This part takes 100 A through the porcelain wall of an outdoor fuse housing. One sits in the top and an identical one in the side, so we need 40,000 a year.

Measure outward from its inner contact face. Both holes are 20 mm across. At the top, porcelain runs from 3 to 18 mm and ends in a flat ground face about 29 mm across, which sets the height. At the side it runs from 4 to 15.5 mm, and its outside is a 105 mm cylinder.

Inside, an M8 bolt clamps a contact or busbar against the face. It reaches up to 12.5 mm in and is tightened to 12 N m, none of which may reach the porcelain. Outside, the part takes a lead of 35 mm² stranded copper, about 8 mm across the strands. Porcelain expands less than metal and mustn't be split by it.

A spanner has to hold the part while the bolt is tightened, so I turn it from 24 mm hexagon bar and leave 6 mm of hexagon outside the wall. Its inner side is 18 mm from the contact face. It seats on the ground face at the top and stands 2.5 mm clear of the side wall.

The shank is set in resilient cement. A 19.6 mm pilot nearly fills the hole's inner mouth and keeps the cement from running through. Behind it the shank is necked to 15 mm, which leaves 2.5 mm of cement to give as the metal expands. Such cement gives only where it has room to bulge, and at the top the hexagon shuts the hole. There it must be metered to end 3 mm under the hexagon, or it can split the porcelain as it swells. The neck still has 3.5 mm of wall round the M8 thread, which is 16 mm deep.

The lead is crimped, so the brass must be ductile: C260. The barrel is 12 mm outside with an 8.2 mm bore, 16 mm deep. Its 60 mm² carries 100 A at 1.7 A/mm². The part is tinned.

The part in FreeCAD (millimetres):

```python
"""Terminal. Tapped M8 below and crimped on the lead above; a spanner holds the hexagon while the bolt is tightened."""

from math import cos, radians, sin, tan

import FreeCAD as App
import Part
from FreeCAD import Vector

EDGE = 0.5  # chamfer on turned edges
GLUE = 0.2  # epoxy line
ENTRY_D = 20
SHANK_D, SHANK_L, HEX_AF, HEX_L, TERMINAL_L = ENTRY_D - 2 * GLUE, 18, 24, 6, 43
NECK_D, PILOT_L = 15, 4  # the shank is necked to hold 2.5 of cement, behind a pilot that dams the hole
CRIMP_D, CRIMP_BORE, CRIMP_DEPTH = 12, 8.2, 16  # barrel for 35 mm2, before crimping
TAP_DRILL, TAP_DEPTH, DRILL_DEPTH = 6.8, 16, 19  # M8
M8 = 8


def turned(*corners):
    """A solid about z from its (radius, height) corners."""
    points = [Vector(r, 0, z) for r, z in corners]
    half = Part.Face(Part.makePolygon(points + points[:1]))
    return half.revolve(Vector(0, 0, 0), Vector(0, 0, 1), 360)


def drilled(d, depth):
    """A drilled hole from z = 0 upward, with its 118 degree point."""
    return turned((0, 0), (d / 2, 0), (d / 2, depth), (0, depth + d / 2 / tan(radians(59))))


def shank():
    """From the contact face to the hexagon."""
    r, neck = SHANK_D / 2, NECK_D / 2
    return [(r - EDGE, 0), (r, EDGE), (r, PILOT_L), (neck, PILOT_L + r - neck), (neck, SHANK_L)]


shoulder = SHANK_L + HEX_L
terminal = turned((0, 0), *shank(), (NECK_D / 2, shoulder), (CRIMP_D / 2, shoulder), (CRIMP_D / 2, TERMINAL_L), (0, TERMINAL_L))

corner_r = HEX_AF / 2 / cos(radians(30))
corners = [Vector(corner_r * cos(radians(a)), corner_r * sin(radians(a)), SHANK_L) for a in range(0, 360, 60)]
hexagon = Part.Face(Part.makePolygon(corners + corners[:1])).extrude(Vector(0, 0, HEX_L))
terminal = terminal.fuse(hexagon).removeSplitter()

terminal = terminal.cut(drilled(TAP_DRILL, DRILL_DEPTH))
terminal = terminal.cut(Part.makeCylinder(M8 / 2, TAP_DEPTH))
crimp_bore = drilled(CRIMP_BORE, CRIMP_DEPTH)
crimp_bore.Placement = App.Placement(Vector(0, 0, TERMINAL_L), App.Rotation(Vector(1, 0, 0), 180))
terminal = terminal.cut(crimp_bore)

result = terminal.removeSplitter()
Part.show(result)
```
